Closes the rear of a servo motor. Datum: joint face on the stator iron; mm, running back.

- Iron: round end 111.9 across, 3 proud. Four M6 screws at (54, −32) and each quarter turn reach 16 in; a 6 mm earthing pin at (55, 32) is pressed 13 in.
- Winding end: a ring 107.6 across with a 73.6 bore, reaches 16 in, lead loops behind. Inside it the rotor turns, 68.6 across up to 1.5 in and 66 across up to 4.5 in.
- Bearing: 47 outside, 8 to 22, sliding, with a 2 mm spring washer behind; 273 N radial.
- Encoder plate: 58 × 3, rear face at 43; three M3 studs at radius 25.5, at 90°, 215° and 325°.
- Cover: foot ring 67 to 80 across, four M4 screws at (±29.5, ±29.5).
- Power connector: 29 square, seat 62.2 from the axis, centre at 17.5 and 7.5 sideways; M3 screws on a 24 square reach 4 in; gasket 26.5 × 2.
- Inside: M4 earth screw, 24 mm shaft coupling; the winding sensor's 2 mm lead goes out through the rear wall with its 5 × 4 plug on.
- Within 126 square; IP65; 20,000 a year.

Seats on three sides and a deep hollow for the winding call for a die casting. It is A380, with the room cored from the front and the encoder seat from behind.

- The bearing hub stands on a 4 mm rear wall, braced by four ribs 11 mm high. At the hub's foot the encoder seat leaves only about 1.3 mm of that wall, so the ribs must carry the bearing: 273 N at 18.5 mm from their middle is 5.1 Nm, and two ribs alone would see about 40 MPa, a quarter of A380's yield of 160 MPa. Its seat is 47.02 mm, so the outer ring can slide, and goes 2 mm deeper than the bearing for the spring washer.
- A bore 3.2 mm deep centres the shield on the iron's round end. Outside it, a groove takes a bead of sealant.
- M6 threads 18 mm deep take the 16 mm of screw. One arm has a second boss, for the earthing pin.
- Under the connector's front pair of screws the wall is about 4.6 mm, less than the 5.6 mm holes. Two inner ribs thicken it there, so the holes stay blind and let no water in.
- An O-ring groove 1.15 mm deep lies under the cover's foot.

The part in build123d (millimetres):

```python
"""Rear shield.

z = 0 is the joint face on the stator iron (the stack), and the rear lies toward -Z; the power connector stands toward -X.
Stations (Z_...) are measured from the motor's flange face, 135 in front of the joint face.
"""

from functools import cache
from math import cos, radians, sin, tan
from build123d import *

AXIS_HEIGHT = 63
ARM_HALF, ARM_EDGE_R, ARM_ROOT_R = 40, 5, 8
DRAFT, CORE_DRAFT, STOCK = 1, 2, 0.5
Z_SHIELD = -135
Z_COVER = -178
LEAD_IN, EDGE = 0.5, 0.3
PITCH = {3: 0.5, 4: 0.7, 5: 0.8, 6: 1, 8: 1.25, 14: 1}
FLANGE_CORNERS = 155
GROOVE_W = 2
RIB_T = 3
TIE_AT = (54, -32)
BEAD_INSET, BEAD_W, BEAD_H, BEAD_DRAFT = 1, 1.5, 0.6, 15  # groove for the sealant in the joint face
END_D = 112
END_SEAT_L = 3.2
EARTH_PIN_D = 6
EARTH_PIN_SEAT = 13
EARTH_PIN_EDGE = 8  # from its centre to the arm's edges, and to the flank of its boss
SHIELD_L, SHIELD_DROP, SHIELD_EDGE_R = Z_SHIELD - Z_COVER, 6, 1.5
PAD_W, PAD_L = 64, 37
Z_POWER, POWER_OFFSET, POWER_SEAT = -152.5, 7.5, 62.2
WALL, ROOM_D, REAR_HUB_D, Z_REAR_HUB, CHAMBER_D, SHIELD_HOLE, SHIELD_RIB_H = 4, 110, 56, -142, 44, 34, 11
TIE_TAP, COVER_TAP, STANDOFF_TAP, EARTH_TAP = (18, 21.5), (9, 11.5), (6.5, 8.5), (9, 11.5)
EARTH_AT, Z_EARTH, BOSS_D, LEAD_HOLE = (-40, -14), -162, 9, 18
PASSAGE_R, PASSAGE_ANGLE, PASSAGE_D, PASSAGE_L = 30.3, 300, 7, 12  # the sensor's plug goes through it
COVER_SEAT_D = 100
COVER_RING_D = 71.5
FACE_GROOVE_DEPTH = 1.15
REAR_BEARING, Z_REAR_BEARING = (20, 47, 14), -157
REAR_SEAT_D = REAR_BEARING[1] + 0.02  # the outer ring slides as the shaft warms
WAVE_H = 2
MARK_D, MARK_R = 3, (22, 32)  # on the encoder plate and on this shield: the two halves of the shaft coupling are turned to them before they meet
MOUNT_D, MOUNT_T = 58, 3
STANDOFF_R = 25.5
STANDOFF_ANGLES = (90, 215, 325)
COVER_SCREW_AT = 29.5
BASE_W = 29
BASE_R = 2.8
BASE_PITCH = 24
BASE_TAP, BASE_RIB_AT, BASE_RIB_W = (4.8, 5.6), 55, 5.2
GROMMET_SEAT_D = 27
GROMMET_FITTED = 1.6
DOWN = (Align.CENTER, Align.CENTER, Align.MAX)
OVER = Rot(180, 0, 0)


def polar(r, angle):
    return r * cos(radians(angle)), r * sin(radians(angle))


def turned(point, angle):
    c, s = polar(1, angle)
    return point[0] * c - point[1] * s, point[0] * s + point[1] * c


def lean(height, angle=DRAFT):
    return height * tan(radians(angle))


QUARTERS = (0, 90, 180, 270)
TIES = [turned(TIE_AT, a) for a in QUARTERS]
EARTH_PIN_AT = (AXIS_HEIGHT - EARTH_PIN_EDGE, ARM_HALF - EARTH_PIN_EDGE)
EARTH_BOSS_FLANK = EARTH_PIN_AT[1] - EARTH_PIN_EDGE
COVER_SCREWS = [turned((COVER_SCREW_AT, COVER_SCREW_AT), a) for a in QUARTERS]
BASE_SCREWS = [turned((BASE_PITCH / 2, BASE_PITCH / 2), a) for a in QUARTERS]
STANDOFFS = [polar(STANDOFF_R, a) for a in STANDOFF_ANGLES]
PASSAGE = polar(PASSAGE_R, PASSAGE_ANGLE)


def cross(reach=AXIS_HEIGHT, half=ARM_HALF, inset=0):
    """The body's section."""
    with BuildSketch() as section:
        for angle in (0, 90):
            RectangleRounded(2 * (reach - inset), 2 * (half - inset), ARM_EDGE_R - inset, rotation=angle)
        fillet(section.vertices().sort_by_distance((0, 0, 0))[:4], ARM_ROOT_R + inset)
    return section.sketch


def half_section(*points):
    """A section to revolve, from (radius, z) corners; a third number rounds that corner."""
    with BuildSketch(Plane.XZ) as section:
        with BuildLine():
            Polyline(*[p[:2] for p in points], close=True)
        make_face()
        for r, z, radius in (p for p in points if len(p) == 3):
            fillet(section.vertices().sort_by_distance((r, z, 0))[0], radius)
    return section.sketch


def tapped_hole(d, depths):
    """A blind tapped hole from z = 0 down: the thread, the core hole and the drill's point."""
    thread, hole = depths
    core = (d - PITCH[d]) / 2
    with BuildPart() as tool:
        revolve(half_section((0, 0), (d / 2, 0), (d / 2, -thread), (core, -thread), (core, -hole), (0, -hole - lean(core, 20))), Axis.Z)
    return tool.part


def core_pin(d, depth, draft=CORE_DRAFT):
    """A tapered cored hole, from z = 0 down. Those from the front and for the cover's screws are drilled afterwards; the rest stay as cast."""
    with BuildPart() as pin:
        Cone(d / 2 - lean(depth, draft), d / 2, depth, align=DOWN)
    return pin.part


def sealant_groove(stock=0):
    """Round a face on the stack, outside the tie screws, from z = 0 up."""
    flare = lean(stock, BEAD_DRAFT)
    with BuildPart() as groove:
        extrude(Plane.XY.offset(-stock) * cross(inset=BEAD_INSET - flare), BEAD_H + stock, taper=BEAD_DRAFT)
        loft([Plane.XY.offset(z) * cross(inset=BEAD_INSET + BEAD_W - lean(z, BEAD_DRAFT)) for z in (-stock, BEAD_H)], mode=Mode.SUBTRACT)
    return groove.part


def drill_tip(d):
    """A drill's point, from z = 0 down."""
    with BuildPart() as tip:
        Cone(0, d / 2, lean(d / 2, 20), align=DOWN)
    return tip.part


def shield_reach(depth):
    """How far the rear shield's arms reach from the axis: they curve in toward the back."""
    return AXIS_HEIGHT - 0.1 - lean(depth) - (SHIELD_DROP - lean(SHIELD_L)) * (depth / SHIELD_L) ** 2


@cache
def rear_shield_casting():
    """z = 0 is the face on the stack."""
    back, floor, hub_top = -SHIELD_L, WALL - SHIELD_L, Z_REAR_HUB - Z_SHIELD
    seat_floor = Z_REAR_BEARING - WAVE_H - Z_SHIELD
    with BuildPart() as casting:
        loft([Plane.XY.offset(-d) * cross(shield_reach(d), ARM_HALF - lean(d)) for d in (-STOCK, SHIELD_L / 2, SHIELD_L)])
        fillet(casting.edges().group_by(Axis.Z)[0], SHIELD_EDGE_R)
        # Flat pad under the power connector
        with BuildSketch(Plane.XY.offset(STOCK)):
            with Locations((-AXIS_HEIGHT, 0)):
                RectangleRounded(12, PAD_W + 1, 1.5, align=(Align.MIN, Align.CENTER))
        extrude(amount=-PAD_L - STOCK, taper=DRAFT)
        # Stock on the cover's seat
        with BuildSketch(Plane.XY.offset(back)):
            Circle(COVER_SEAT_D / 2)
        extrude(amount=-STOCK, taper=30)
        # Room for the winding's end and the leads, cored on into the arms
        with BuildSketch(Plane.XY.offset(STOCK)):
            Circle(ROOM_D / 2 + STOCK)
        extrude(amount=floor - STOCK, taper=1.5 * DRAFT, mode=Mode.SUBTRACT)
        for angle in QUARTERS:
            mouth = AXIS_HEIGHT - WALL - (1 if angle == 180 else 0)  # thicker under the connector
            boss = TIE_AT[1] + 5.5
            flank = EARTH_BOSS_FLANK if angle == 0 else ARM_HALF - WALL  # one arm has a second boss, for the earthing pin
            for z, reach in ((STOCK, mouth), (floor, shield_reach(-floor) - 2.5)):
                draft = lean(STOCK - z, CORE_DRAFT)
                with BuildSketch(Plane.XY.offset(z).rotated((0, 0, angle))):
                    with Locations((reach, flank - draft)):
                        RectangleRounded(25, flank - boss - 2 * draft, RIB_T, align=Align.MAX)
            loft(mode=Mode.SUBTRACT)
        add(OVER * sealant_groove(STOCK), mode=Mode.SUBTRACT)
        # Two ribs keep the holes of the connector's screws blind
        for side in (1, -1):
            for z, depth in ((STOCK, 5), (floor, 2.5)):
                draft = lean(STOCK - z)
                with BuildSketch(Plane.XY.offset(z)):
                    with Locations((draft - BASE_RIB_AT, POWER_OFFSET + side * BASE_PITCH / 2)):
                        RectangleRounded(depth, BASE_RIB_W + 2 * draft, 0.8, align=(Align.MAX, Align.CENTER))
            loft()
        # Bearing hub, ribs, bosses for the cover's screws and the earth screw
        revolve(half_section((0, floor - 1), (REAR_HUB_D / 2 + WALL, floor - 1), (REAR_HUB_D / 2 + WALL, floor),
                             (REAR_HUB_D / 2 + 0.8, floor, 1.5), (REAR_HUB_D / 2, hub_top, 1), (0, hub_top)), Axis.Z)
        with BuildSketch(Plane.XY.offset(floor)):
            with PolarLocations((REAR_HUB_D + ROOM_D) / 4, 4, 45):
                Rectangle((ROOM_D - REAR_HUB_D) / 2 + 2, RIB_T + 1)
        extrude(amount=SHIELD_RIB_H, taper=CORE_DRAFT)
        with BuildSketch(Plane.XY.offset(floor)):
            with Locations(COVER_SCREWS):
                Circle(BOSS_D / 2)
        extrude(amount=COVER_TAP[1], taper=CORE_DRAFT)
        with BuildSketch(Plane.XY.offset(floor)):
            with Locations(EARTH_AT):
                Circle(BOSS_D / 2)
        extrude(amount=Z_EARTH - Z_SHIELD - floor, taper=CORE_DRAFT)
        # Cored bearing seat, coupling chamber and encoder seat
        seat_r, mount_r = REAR_BEARING[1] / 2 - STOCK, MOUNT_D / 2 - STOCK
        revolve(half_section((0, hub_top), (seat_r + 0.2, hub_top), (seat_r - 0.3, seat_floor + STOCK, 0.6), (SHIELD_HOLE / 2, seat_floor + STOCK),
                             (SHIELD_HOLE / 2 + 0.2, seat_floor - RIB_T), (CHAMBER_D / 2 - 0.5, seat_floor - RIB_T, 1),
                             (CHAMBER_D / 2, back + MOUNT_T - STOCK), (mount_r - 0.1, back + MOUNT_T - STOCK, 0.6), (mount_r + 0.1, back - STOCK),
                             (0, back - STOCK)), Axis.Z, mode=Mode.SUBTRACT)
        # The bosses of the tie screws and the earthing pin are cored from both ends
        with Locations([(*p, STOCK) for p in (*TIES, EARTH_PIN_AT)]):
            add(core_pin(6 - PITCH[6] - EDGE, TIE_TAP[0] + 1), mode=Mode.SUBTRACT)
        behind = [*(turned((TIE_AT[0] - WALL, TIE_AT[1]), a) for a in QUARTERS), (TIE_AT[0] - WALL, EARTH_PIN_AT[1])]
        with Locations([Pos(*p, back) * OVER for p in behind]):
            add(core_pin(7, SHIELD_L - TIE_TAP[1] - RIB_T), mode=Mode.SUBTRACT)
        with Locations([Pos(*p, back - STOCK) * OVER for p in COVER_SCREWS]):
            add(core_pin(4 - PITCH[4] - EDGE, COVER_TAP[0]), mode=Mode.SUBTRACT)
    return casting.part


POWER_PLANE = Plane((-POWER_SEAT, POWER_OFFSET, Z_POWER - Z_SHIELD), x_dir=(0, 0, 1), z_dir=(-1, 0, 0))

back, hub_top, seat_floor = -SHIELD_L, Z_REAR_HUB - Z_SHIELD, Z_REAR_BEARING - WAVE_H - Z_SHIELD
seat_r = REAR_SEAT_D / 2
with BuildPart() as shield:
    add(rear_shield_casting())
    # Joint face, seat on the stack, bearing seat
    revolve(half_section((0, 1), (FLANGE_CORNERS / 2, 1), (FLANGE_CORNERS / 2, 0), (END_D / 2 + LEAD_IN, 0), (END_D / 2, -LEAD_IN),
                         (END_D / 2, -END_SEAT_L), (seat_r + LEAD_IN, -END_SEAT_L), (seat_r + LEAD_IN, hub_top), (seat_r, hub_top - LEAD_IN),
                         (seat_r, seat_floor), (0, seat_floor)), Axis.Z, mode=Mode.SUBTRACT)
    # Cover's seat with its O-ring groove, encoder seat
    inner, outer, rim = (COVER_RING_D - GROOVE_W) / 2, (COVER_RING_D + GROOVE_W) / 2, COVER_SEAT_D / 2 + 1
    revolve(half_section((0, back - 1), (rim, back - 1), (rim, back), (outer, back), (outer, back + FACE_GROOVE_DEPTH),
                         (inner, back + FACE_GROOVE_DEPTH), (inner, back), (MOUNT_D / 2 + EDGE, back), (MOUNT_D / 2, back + EDGE),
                         (MOUNT_D / 2, back + MOUNT_T), (0, back + MOUNT_T)), Axis.Z, mode=Mode.SUBTRACT)
    with Locations(TIES):
        add(tapped_hole(6, TIE_TAP), mode=Mode.SUBTRACT)
    with Locations((*EARTH_AT, Z_EARTH - Z_SHIELD)):
        add(tapped_hole(4, EARTH_TAP), mode=Mode.SUBTRACT)
    with Locations([Pos(*p, back) * OVER for p in COVER_SCREWS]):
        add(tapped_hole(4, COVER_TAP), mode=Mode.SUBTRACT)
    with Locations([Pos(*p, back + MOUNT_T) * OVER for p in STANDOFFS]):
        add(tapped_hole(3, STANDOFF_TAP), mode=Mode.SUBTRACT)
    with Locations((*PASSAGE, back)):
        Hole(PASSAGE_D / 2, PASSAGE_L)
    with Locations(EARTH_PIN_AT):
        CounterSinkHole(EARTH_PIN_D / 2, EARTH_PIN_D / 2 + EDGE, EARTH_PIN_SEAT + 1, 90)
        with Locations((0, 0, -EARTH_PIN_SEAT - 1)):
            add(drill_tip(EARTH_PIN_D), mode=Mode.SUBTRACT)
    with Locations(Pos(0, -MARK_R[1], back) * OVER):
        add(drill_tip(MARK_D), mode=Mode.SUBTRACT)
    # Seat of the power connector
    with BuildSketch(POWER_PLANE):
        RectangleRounded(BASE_W + 1, BASE_W + 1, BASE_R + 0.5)
    extrude(amount=2, mode=Mode.SUBTRACT)
    with Locations(POWER_PLANE):
        Cylinder(GROMMET_SEAT_D / 2, GROMMET_FITTED, align=DOWN, mode=Mode.SUBTRACT)
        Cylinder(LEAD_HOLE / 2, 2 * WALL, align=DOWN, mode=Mode.SUBTRACT)
        with Locations(BASE_SCREWS):
            add(tapped_hole(3, BASE_TAP), mode=Mode.SUBTRACT)

result = shield.part
```
